- This is the body of a trolley that rolls inside a slotted hollow rail and carries a load below it.
- Datum: the trolley's middle, level with the rail's underside; x along the rail, z up.
- Rail: slot 17 mm wide, treads at z = 18. The roof's underside falls at 30° to both sides; its two slopes would meet at z = 125.6.
- Two pressed-in 16 mm axles at z = 53 carry 70 mm wheels.
- Two KR16 rollers on upright axes guide it in the slot. Their 6 mm studs are 16 mm long, plain for the first 8 mm.
- An M12 pin at (0, −26) takes up to 3.9 kN. It sits in a fork 11 mm wide, whose floor is 22 mm below the pin.
- 40 mm rubber buffers at z = 53 end the travel.
- The trolley must not kick up off its treads.
- 240 a year, for indoor use.

Everything lies in one plane, so a single laser-cut plate links wheels, rollers and pin. It is 10 mm thick: that enters the 11 mm fork, passes the slot with 3.5 mm on each side, and leaves 2 mm of steel beside the rollers' studs in its lower edges. The pin bears on it with 3900/(12 × 10) = 33 MPa.

The axles stand 110 mm apart, so the wheels clear each other by 40 mm. The rollers sit outside them at x = ±80, for a long guide base. The waist between the rollers goes down through the slot to the pin.

The ends reach x = ±95, 5 mm past the wheels, so the plate meets the buffer first. A nose rises to z = 121, under 2 mm below the roof, and stops the trolley from kicking up.

The axles' seats are reamed in a jig after cutting, since a laser edge is too rough for a press fit; the rollers' holes are drilled there too. The studs' plain 6 mm shank cannot enter an M6 thread, whose core is 5 mm, so these holes cannot be threaded right from the edge. Each has a seat reamed to 6 H7 for its first 9 mm, 1 mm deeper than the shank is long, and the M6 thread only from there to 19 mm. It holds the last 7 mm of the stud.

CAD program (FreeCAD, mm):

```python
"""Trolley plate, drawn lying flat: y is the brief's z, and the thickness runs from z = 0 to 10, with the rail's middle at z = 5."""

import math
import FreeCAD as App
import Part
from FreeCAD import Vector

RAIL_TREAD = 18  # the wheels run at this height
WHEEL_D = 70
AXLE_Z, AXLE_X = RAIL_TREAD + WHEEL_D / 2, 55
AXLE_D = 16
TROLLEY_T, TROLLEY_HALF, TROLLEY_TOP, TROLLEY_WAIST = 10, 95, 73, 55
TROLLEY_NOSE = (14, 121)  # runs just under the roof, so that the trolley cannot kick up
ROLLER, ROLLER_X, ROLLER_Z = (16, 11, 6, 16), 80, 12  # track roller KR16 in the slot: diameter, width, stud
ROLLER_TAP, ROLLER_PITCH = 19, 1.0
LUG_Z, LUG_R, LUG_HOLE = -26, 18, 12.5


def tapped(at, d, tap, pitch):
    """A tapped hole along +y, with its core hole and drill point."""
    r = (d - pitch) / 2
    depth = tap + 3 * pitch
    point = r * math.tan(math.radians(31))
    section = [(0, 0), (d / 2, 0), (d / 2, tap), (r, tap), (r, depth), (0, depth + point), (0, 0)]
    face = Part.Face(Part.makePolygon([at + Vector(x, y, 0) for x, y in section]))
    return face.revolve(at, Vector(0, 1, 0), 360)


right = [(LUG_R + 6, LUG_Z - LUG_R), (TROLLEY_WAIST, -6), (TROLLEY_WAIST, ROLLER_Z), (TROLLEY_HALF, ROLLER_Z), (TROLLEY_HALF, TROLLEY_TOP)]
right += [(2 * TROLLEY_NOSE[0], TROLLEY_TOP), TROLLEY_NOSE]
outline = right + [(-x, y) for x, y in right[::-1]]
wire = Part.makePolygon([Vector(x, y, 0) for x, y in outline + outline[:1]])
plate = Part.Face(wire).extrude(Vector(0, 0, TROLLEY_T))
plate = plate.makeFillet(6, [e for e in plate.Edges if e.BoundBox.ZLength > TROLLEY_T / 2])

holes = [Part.makeCylinder(LUG_HOLE / 2, TROLLEY_T, Vector(0, LUG_Z, 0))]
for side in (1, -1):
    holes.append(Part.makeCylinder(AXLE_D / 2, TROLLEY_T, Vector(side * AXLE_X, AXLE_Z, 0)))
    holes.append(tapped(Vector(side * ROLLER_X, ROLLER_Z, TROLLEY_T / 2), ROLLER[2], ROLLER_TAP, ROLLER_PITCH))
for hole in holes:
    plate = plate.cut(hole)

result = plate
Part.show(result)
```
